- Joins a robot hand to its arm. Heights run down from the rim of the arm's socket; bearings run from the palm's direction toward the index finger.
- Arm: 47.2 mm pilot, 49 mm flange on the rim. Four radial M3 screws, 8 mm down, at 13° and every 90°.
- Hand: a 40 mm disc, underside 1 mm below the rim, with four M2.5 threads at 17 mm radius on the diagonals. A 26 mm round circuit board hangs below its centre. The hand's shell starts 2.1 mm above the rim, over the flange.
- Below: a push-in cover with a 41.7 mm spigot, reaching up to 4.5 mm below the rim; its shoulder is 12 mm down. Four catches, 4.4 mm wide, reach 21.35 mm radius at 58° and every 90°, with holding edges 9.8 mm down. A 2.9 mm rib at 20.4 mm radius, bearing 215°, ends 6.5 mm down.
- Bending from the hand: 14 N m. Dry rooms.
- 500 a year.

Nearly every face here is round and must share one axis, so I turn the collar from 6061-T6, then mill the windows and drill the holes. It is polished.

The cover needs a 42 mm bore inside the 47.2 mm pilot. That leaves a 2.6 mm wall, about five turns of M3 thread, so no inserts are needed.

A 3 mm web carries the hand's disc in a 40 mm seat. Its 27 mm opening lets the board through. Four countersunk M2.5 screws come up through the web. If the disc tips over its edge under 14 N m, the far pair pulls about 200 N each, or 60 MPa in the screws.

The catches snap into four windows of 6.6 × 3.8 mm, bevelled outside. Their lower edges lie 0.1 mm below the catches. A round groove in the bore, 1 mm deep, takes the rib, so the cover goes in only one way.

The part in CadQuery (millimetres):

```python
"""Wrist collar. The hand's mount: its 47.2 pilot goes into the arm's wrist socket up to the flange, and four M3 screws go through that socket into it.

Heights run up from z = 0, which lies 19 mm below the socket's rim. The palm faces -y, and the index finger is on the +x side.
"""

from math import cos, radians, sin
import cadquery as cq

COLLAR_D, COLLAR_BODY_D, COLLAR_GROOVE_D, COLLAR_BORE, COLLAR_THROAT = 49, 47.2, 43.6, 42, 27
COLLAR_FOOT, COLLAR_WEB, GROOVE_FOOT, PLATFORM_FOOT, GROOVE_TOP, COLLAR_TOP = 7, 15, 17, 18, 19, 21
COLLAR_HOLE_Z, COLLAR_HOLES, GROOVE_BREAK = 11, (13, 103, 193, 283), 0.3
WINDOW_W, WINDOW_H, WINDOW_R, WINDOW_BEVEL, WINDOW_BEARING = 6.6, 3.8, 1.1, 0.5, COLLAR_HOLES[0] + 45
MOUNT_THREAD, MOUNT_MOUTH_D = 3, 3.4
KEYWAY_D = 3.2
KEYWAY_R = 20.4
KEYWAY_TOP = 13
KEYWAY_BEARING = 215
PLATFORM_D = 40
PLATFORM_SCREW_R = 17
PLATFORM_THREAD = 2.5


def turned(point, angle):
    c, s = cos(radians(angle)), sin(radians(angle))
    return point[0] * c - point[1] * s, point[0] * s + point[1] * c


def radial(bearing, radius, z):
    """A workplane that looks outward from the wrist's axis."""
    origin = (*turned((0, -radius), bearing), z)
    return cq.Workplane(cq.Plane(origin, xDir=(*turned((1, 0), bearing), 0), normal=(*turned((0, -1), bearing), 0)))


KEYWAY = turned((0, -KEYWAY_R), KEYWAY_BEARING)


def collar_profile():
    body, groove, top, bore, seat = COLLAR_BODY_D / 2, COLLAR_GROOVE_D / 2, COLLAR_D / 2, COLLAR_BORE / 2, PLATFORM_D / 2
    outside = [(body - 0.5, COLLAR_FOOT), (body, COLLAR_FOOT + 0.5), (body, GROOVE_FOOT - GROOVE_BREAK), (body - GROOVE_BREAK, GROOVE_FOOT), (groove, GROOVE_FOOT),
               (groove, GROOVE_TOP), (top - GROOVE_BREAK, GROOVE_TOP), (top, GROOVE_TOP + GROOVE_BREAK), (top, COLLAR_TOP - 0.4), (top - 0.4, COLLAR_TOP)]
    inside = [(seat + 0.4, COLLAR_TOP), (seat, COLLAR_TOP - 0.4), (seat, PLATFORM_FOOT), (COLLAR_THROAT / 2, PLATFORM_FOOT),
              (COLLAR_THROAT / 2, COLLAR_WEB), (bore, COLLAR_WEB), (bore, COLLAR_FOOT + 0.4), (bore + 0.4, COLLAR_FOOT)]
    return outside + inside


collar = cq.Workplane("XZ").polyline(collar_profile()).close().revolve(360, (0, 0, 0), (0, 1, 0))

for bearing in COLLAR_HOLES:
    face = radial(bearing, COLLAR_BODY_D / 2, COLLAR_HOLE_Z)
    collar = collar.copyWorkplane(face).cskHole(MOUNT_THREAD, MOUNT_MOUTH_D, 90, depth=5)

window = cq.Sketch().rect(WINDOW_W, WINDOW_H).vertices().fillet(WINDOW_R)
for k in range(4):
    face = radial(WINDOW_BEARING + 90 * k, COLLAR_BODY_D / 2 - WINDOW_BEVEL, COLLAR_HOLE_Z)
    collar = collar.cut(face.placeSketch(window).extrude(-4, combine=False))
    collar = collar.cut(face.placeSketch(window).extrude(2 * WINDOW_BEVEL, combine=False, taper=-45))

collar = collar.cut(cq.Workplane("XY", origin=(*KEYWAY, KEYWAY_TOP)).circle(KEYWAY_D / 2).extrude(-COLLAR_WEB))

# Clearance holes and seats of ISO 10642 screws that enter from below
web = cq.Workplane(cq.Plane((0, 0, COLLAR_WEB), xDir=(1, 0, 0), normal=(0, 0, -1)))
collar = (
    collar.copyWorkplane(web)
    .polarArray(PLATFORM_SCREW_R, 45, 360, 4)
    .cskHole(PLATFORM_THREAD + 0.2, 2 * 1.12 * PLATFORM_THREAD, 90)
)

result = collar
```
